- Forearm of a welding robot: carries a pitching wrist and the motors that drive it. 120 a year.
- Datum: wrist centre; x ahead, y along the pitch axis, z up.
- Root: reducer face x −493, spigot 100 x 4, six M6 on 74. A 20 mm torch cable comes through its middle and on to the wrist, with four 4 mm leads for the motors. The collar of the reducer's cable tube, 52 x 3, stands out of that face.
- Wrist: fills y −47 to 47. A belt case on the +y side reaches y 58, within 98 of the axis. The wrist's head, from 98 ahead of the axis, is 104 across. It pitches 105 degrees up and 130 down.
- Pitch reducer: face y −56, body 72, eight M3 on 82.
- Opposite bearing carrier: spigot 36, face y 66, four M4 on 50.
- Two motors, 40 frame, 104 long, lie across at (x −415, z 36) and (−355, 34). Their belts run at y −82 to −70 and 70 to 82, and need ±2 of adjustment.
- Load: 10 kg, 210 ahead of the pitch axis; peaks 215 N m twist, 51 N m pitch.
- IP65, spatter.

The torch cable must run down the middle, so the wrist hangs between two prongs and the motors sit far back, near the root. That shape is a sand casting in A356, parted at y = 0, with one core for the motor room and the gap.

Prong walls are 10 thick, from y 48 to 58, which leaves 1 mm beside the wrist, and are milled to y 56 under the reducer. Beside the motors they start at y 50, so 6 is left under the milled faces there. On the +y side the belt case would hit such a wall. From x −120 forward the wall therefore steps out to y 59–68, milled to 66 under the bearing carrier.

A sand-cast gap of this size can be 1 mm out, so with inner faces left as cast the wrist or its belt case would rub on some castings. From x −120 forward both faces are therefore cast with 3 mm of stock, at y −45 and 56, and from x −100 forward they are milled to y −48 and 59. A long 32 mm cutter does this from above, through the open fork. The stock it leaves, behind x −109, is in nobody's way: what turns between the prongs stays within 98 of the axis.

The root is 23 thick under the M6 heads and has a 56 mm way for the cable. Top and bottom walls are 7 and stop at x −335 in the middle, where the fork begins.

Outside each prong a rim rises to y ±72, with nine M4 bosses for a cover that closes over the belt. Windows let each motor in from its belt side; its sliding plate screws to a milled face. The reducer's seat and the carrier's bore are cut in line, because together they make the pitch axis.

The part in build123d (millimetres):

```python
"""Forearm. J4 turns it at its root, J5 pitches the wrist, and J6 turns the tool."""

import math
from collections import namedtuple
from functools import cache
from build123d import *

PITCH = {3: 0.5, 4: 0.7, 5: 0.8, 6: 1, 8: 1.25, 10: 1.5, 12: 1.75, 16: 2, 18: 1}
TAP_DRILL = {3: 2.5, 4: 3.3, 5: 4.2, 6: 5, 8: 6.8, 10: 8.5, 12: 10.2, 16: 14, 18: 17}
CLEAR = {3: 3.4, 4: 4.5, 5: 5.5, 6: 6.6, 8: 9, 10: 11, 12: 13.5, 16: 18}
STOCK, DRAFT = 3, 0.02  # on cast faces that are machined; a little over 1 degree
LEAD_IN = 0.5
FOREARM = 730
ZERO = 4  # each axis has a pair of holes that a gauge's pins enter only at zero
J4_SEAT_X = 212
PRONG_IN = 48
PRONG_FLOOR = 56
PRONG_OUT = 72
PRONG_RIM = 6
ROOT_WALL = 23
CRANK_X, CRANK_IN, CRANK_FLOOR = -120, 59, 66  # ahead of here the wall on J6's side steps out round the wrist's belt case
J5_MOTOR_AT = (-415, 36)
J6_MOTOR_AT = (-355, 34)
MOTOR_PLATE_SCREWS = [(-34, 13), (-34, -13), (35, 0)]
TRUNNION_PCD, TRUNNION_ANGLES = 50, (45, 135, 225, 315)
Reducer = namedtuple("Reducer", "flange thick body back pcd screw angles output face out_pcd out_screw out_angles bore")
SIX = range(0, 360, 60)
EIGHT = tuple(22.5 + 45 * k for k in range(8))
TWELVE = range(15, 360, 30)
J4_GEAR = Reducer(144, 12, 116, 32, 131, 5, TWELVE, 100, 25, 74, 6, SIX, 64)
J5_GEAR = Reducer(90, 8, 72, 7.5, 82, 3, EIGHT, 60, 9, 44, 4, SIX, 24)
ROOT_X = J4_SEAT_X + J4_GEAR.face - FOREARM  # the forearm's seat on J4, from the wrist centre
ADD, CUT, KEEP = Mode.ADD, Mode.SUBTRACT, Mode.INTERSECT
PLANES = {"X": Plane.YZ, "Y": Plane.XZ, "Z": Plane.XY}
CENTRE = [(0, 0)]


def spot(axis, level, u=0, v=0):
    """The point at that level along an axis; u and v are the two other coordinates, in their order."""
    return Vector(*{"X": (level, u, v), "Y": (u, level, v), "Z": (u, v, level)}[axis[-1]])


def sign(side):
    return -1 if side[0] == "-" else 1


def across(axis, level):
    return Plane(spot(axis, level), x_dir=PLANES[axis[-1]].x_dir, z_dir=PLANES[axis[-1]].z_dir)


def on(side, level, at=CENTRE):
    """Places on a face that looks to that side, each with its z pointing out of the face."""
    return [Plane(spot(side, level, *p), x_dir=PLANES[side[-1]].x_dir, z_dir=spot(side, sign(side))).location for p in at]


def ring(pcd, angles, centre=(0, 0)):
    return [(centre[0] + pcd / 2 * math.cos(math.radians(a)), centre[1] + pcd / 2 * math.sin(math.radians(a))) for a in angles]


def moved(points, centre):
    return [(u + centre[0], v + centre[1]) for u, v in points]


def oblong(u0, u1, v0, v1, r):
    return [(u0 + r, v0 + r, r), (u1 - r, v0 + r, r), (u1 - r, v1 - r, r), (u0 + r, v1 - r, r)]


def outline(circles, inset=0):
    """The wire stretched anticlockwise round circles (u, v, radius; negative for a hollow), drawn in by inset."""
    circles = [(Vector(u, v), r - inset) for u, v, r in circles]
    if len(circles) == 1:
        return Wire.make_circle(circles[0][1], Plane(circles[0][0]))
    pairs = list(zip(circles, circles[1:] + circles[:1]))
    ways = [math.atan2((b - a).Y, (b - a).X) + math.asin((p - q) / (b - a).length) for (a, p), (b, q) in pairs]
    rim = lambda c, r, way: c + Vector(math.sin(way), -math.cos(way)) * r
    edges = []
    for k, ((a, p), (b, q)) in enumerate(pairs):
        turn = (ways[k] - ways[k - 1]) % math.tau - (math.tau if p < 0 else 0)
        if p:
            edges.append(Edge.make_three_point_arc(rim(a, p, ways[k - 1]), rim(a, p, ways[k - 1] + turn / 2), rim(a, p, ways[k])))
        edges.append(Edge.make_line(rim(a, p, ways[k]), rim(b, q, ways[k])))
    return Wire(edges)


def prism(axis, circles, a, b, mode=ADD, inset=0):
    extrude(across(axis, a) * Face(outline(circles, inset)), amount=abs(b - a), dir=spot(axis, b - a).normalized(), mode=mode)


def slab(axis, circles, levels, mode=ADD):
    """An outline with draft and chamfers: levels are (place along the axis, inset)."""
    add(Solid.make_loft([across(axis, t) * outline(circles, inset) for t, inset in levels], ruled=True), mode=mode)


def corners(points):
    return [(u, v, 0) for u, v in points]


def block(x0, x1, y0, y1, z0, z1, mode=ADD):
    with Locations(((x0 + x1) / 2, (y0 + y1) / 2, (z0 + z1) / 2)):
        Box(abs(x1 - x0), abs(y1 - y0), abs(z1 - z0), mode=mode)


def rod(axis, d, a, b, at=CENTRE, mode=ADD):
    with Locations(*on(axis[-1], (a + b) / 2, at)):
        Cylinder(d / 2, abs(b - a), mode=mode)


def turned(axis, profile, at=CENTRE, mode=ADD):
    """A profile of (radius, place along the axis), revolved."""
    solid = Solid.revolve(Face(Wire.make_polygon([(r, 0, t) for r, t in profile])), 360, Axis.Z)
    add([place * solid for place in on(axis[-1], 0, at)], mode=mode)


Feature = namedtuple("Feature", "kind side level at d depth above")


def drilled(side, level, at, d, depth, above=0):
    return Feature("drill", side, level, at, d, depth, above)


def blind(side, level, at, d, depth):
    """A drilled hole that ends in the drill's point."""
    return Feature("blind", side, level, at, d, depth, 0)


def tapped(side, level, at, d, depth, through=False):
    return Feature("tap through" if through else "tap", side, level, at, d, depth, 0)


def recess(side, level, d, depth, at=CENTRE, above=0):
    return Feature("recess", side, level, at, d, depth, above)


def seat(side, level, d, depth, at=CENTRE):
    """An H7 bore with a lead-in."""
    return Feature("seat", side, level, at, d, depth, 0)


def line_bored(side, near, far, d, at=CENTRE):
    """An H7 bore through a far wall, cut in one set-up with the seat before it; its lead-in is on the other side."""
    other = ("+" if sign(side) < 0 else "-") + side[-1]
    return [Feature("line bore", side, near, at, d, abs(far - near) + STOCK + 1, 0), Feature("lead-in", other, far, at, d, LEAD_IN, 0)]


def faced(side, level, circles, above=STOCK + 2):
    return Feature("face", side, level, circles, 0, 0, above)


def pocket(side, level, circles, depth):
    return Feature("pocket", side, level, circles, 0, depth, 0)


def machine(features):
    for f in features:
        down = lambda depth: f.level - sign(f.side) * depth
        top, floor, r = down(-f.above), down(f.depth), f.d / 2
        if f.kind in ("face", "pocket"):
            prism(f.side, f.at, top, floor, CUT)
        elif f.kind == "lead-in":
            turned(f.side, [(0, top), (r + LEAD_IN, top), (r, floor), (0, floor)], f.at, CUT)
        elif f.kind == "seat":
            turned(f.side, [(0, top), (r + LEAD_IN, top), (r, down(LEAD_IN)), (r, floor), (0, floor)], f.at, CUT)
        elif f.kind == "tap":
            core, end = TAP_DRILL[f.d] / 2, f.depth + 2 * PITCH[f.d]
            turned(f.side, [(0, down(-0.5)), (r, down(-0.5)), (r, floor), (core, floor), (core, down(end)), (0, down(end + 0.6 * core))], f.at, CUT)
        elif f.kind == "blind":
            turned(f.side, [(0, down(-1)), (r, down(-1)), (r, floor), (0, down(f.depth + 0.6 * r))], f.at, CUT)
        else:
            rod(f.side, f.d, top, floor, f.at, CUT)


def stock_on(side, level, pull):
    """Ends a casting on that side with the stock for a face at that level, drafted both ways from the parting."""
    plane = Plane(spot(side, level), x_dir=spot(side, sign(side)), z_dir=spot(side, sign(side)).cross(spot(pull, 1)))
    ridge, eaves = STOCK + 1, STOCK + 1 - 200 * DRAFT
    extrude(plane * Face(outline(corners([(ridge, 0), (eaves, -200), (30, -200), (30, 200), (eaves, 200)]))), amount=900, both=True, mode=CUT)


FOREARM_SIDE = [(ROOT_X + 34, -54, 18), (-395, -40, 26), (-205, -324, -300), (0, 0, 53), (-130, 460, -400), (-340, -20, 98), (ROOT_X + 34, 62, 18)]
COVER_SCREWS = [(ROOT_X + 27, 65), (ROOT_X + 27, -57), (ROOT_X + 27, 4), (-330, 67), (-330, -37), (-200, 54), (-200, -14), (-70, 46), (-70, -32)]
COVER_BOSS = 13
FORK_ROOT = -305  # where the top and bottom walls end beside the prongs; in the middle they end 30 further back


def motor_plate_screws(at):
    return moved(MOTOR_PLATE_SCREWS, at)


def motor_plate_outline(at=(0, 0)):
    return [(at[0] + u, at[1] + v, r) for u, v, r in oblong(-43, 44, -27, 27, 8)]


FOREARM_FEATURES = [
    pocket("+Z", 75, oblong(CRANK_X + 4, 75, -PRONG_IN, CRANK_IN, 16), 150),  # the wrist's running gap, milled through the open fork; flat from x -100 forward
    *[f for s, at, floor in (("-Y", J5_MOTOR_AT, PRONG_FLOOR), ("+Y", J6_MOTOR_AT, CRANK_FLOOR)) for f in (
        faced(s, sign(s) * PRONG_OUT, [(u, v, r + 3) for u, v, r in FOREARM_SIDE]),
        recess(s, sign(s) * floor, 93, 0, above=PRONG_OUT - floor),
        faced(s, sign(s) * PRONG_FLOOR, [(u, v, r + 2) for u, v, r in motor_plate_outline(at)], above=PRONG_OUT - PRONG_FLOOR),
        pocket(s, sign(s) * PRONG_FLOOR, oblong(at[0] - 27, at[0] + 27, at[1] - 23, at[1] + 23, 8), PRONG_FLOOR - PRONG_IN + 3),
        tapped(s, sign(s) * PRONG_FLOOR, motor_plate_screws(at), 4, PRONG_FLOOR - PRONG_IN + 3, True),
        tapped(s, sign(s) * PRONG_OUT, COVER_SCREWS, 4, 9.2),
    )],
    seat("-Y", -PRONG_FLOOR, J5_GEAR.body, PRONG_FLOOR - PRONG_IN),
    tapped("-Y", -PRONG_FLOOR, ring(J5_GEAR.pcd, J5_GEAR.angles), J5_GEAR.screw, PRONG_FLOOR - PRONG_IN, True),
    *line_bored("-Y", CRANK_IN, CRANK_FLOOR, 36),
    tapped("+Y", CRANK_FLOOR, ring(TRUNNION_PCD, TRUNNION_ANGLES), 4, CRANK_FLOOR - CRANK_IN, True),
    blind("-Y", -71.5, [(ROOT_X + 4, 0)], ZERO, 8),
    blind("+Z", 52, [(0, -PRONG_IN - 4)], ZERO, 6),
    faced("-X", ROOT_X - 4, [(0, 0, 78)]),
    seat("-X", ROOT_X - 4, J4_GEAR.output, 4),
    drilled("-X", ROOT_X, ring(J4_GEAR.out_pcd, J4_GEAR.out_angles), CLEAR[J4_GEAR.out_screw], ROOT_WALL),
]
FOREARM_HOLDS = [(-440, -30), (-320, -14), (-285, 50), (-160, 10)]  # they hold the casting on the router, and are plugged
FOREARM_HOLD_HOLES = [drilled(s, sign(s) * (PRONG_FLOOR + 2), FOREARM_HOLDS, CLEAR[6], 14) for s in ("-Y", "+Y")]


def crank():
    """The raised floor at the end of the prong on J6's side."""
    with BuildPart() as part:
        prism("Y", FOREARM_SIDE, PRONG_FLOOR, CRANK_FLOOR + 2, inset=3)
        prism("Z", corners([(CRANK_X - 28, PRONG_FLOOR), (60, PRONG_FLOOR), (60, CRANK_FLOOR + 2), (CRANK_X - 14, CRANK_FLOOR + 2)]), -100, 100, KEEP)
    return part.part


@cache
def forearm_casting():
    with BuildPart() as cast:
        side = PRONG_OUT + STOCK
        slab("Y", FOREARM_SIDE, [(-side, 1.5), (0, 0), (side, 1.5)])
        turned("X", [(0, ROOT_X - 10), (70, ROOT_X - 10), (71.5, ROOT_X + 2), (71.5, ROOT_X + 10), (67, ROOT_X + 22), (0, ROOT_X + 22)])
        stock_on("-X", ROOT_X - 4, "Y")
        for s in (-1, 1):
            slab("Y", FOREARM_SIDE, [(s * (PRONG_FLOOR + 2), PRONG_RIM + 4), (s * (PRONG_FLOOR + 4), PRONG_RIM + 2), (s * (side + 1), PRONG_RIM + 1.3)], CUT)
            turned("Y", [(0, s * PRONG_FLOOR), (COVER_BOSS / 2 + 0.6, s * PRONG_FLOOR), (COVER_BOSS / 2, s * side), (0, s * side)], COVER_SCREWS)
        add(crank())
    return cast.part


@cache
def forearm_core():
    """The motor room in the root, the way through to J4 and the gap between the prongs."""
    with BuildPart() as core:
        prism("Y", FOREARM_SIDE, -PRONG_IN - 2, PRONG_IN + 2, inset=7)
        block(ROOT_X + ROOT_WALL, FORK_ROOT, -60, 60, -100, 100, KEEP)
        prism("Z", oblong(FORK_ROOT - 30, 100, -PRONG_IN, PRONG_IN, 30), -100, 105)
        prism("Z", corners([(CRANK_X - 14, PRONG_IN - 2), (70, PRONG_IN - 2), (70, CRANK_IN - STOCK), (CRANK_X, CRANK_IN - STOCK)]), -100, 105)
        prism("Z", corners([(CRANK_X - 15, -60), (110, -60), (110, STOCK - PRONG_IN), (CRANK_X, STOCK - PRONG_IN)]), -110, 110, CUT)  # leaves stock on J5's side too
        rod("X", 56, ROOT_X - 40, ROOT_X + 40)
    return core.part


@cache
def make_forearm():
    with BuildPart() as forearm:
        add(forearm_casting())
        add(forearm_core(), mode=CUT)
        machine(FOREARM_FEATURES + FOREARM_HOLD_HOLES)
    return forearm.part


result = make_forearm()
```
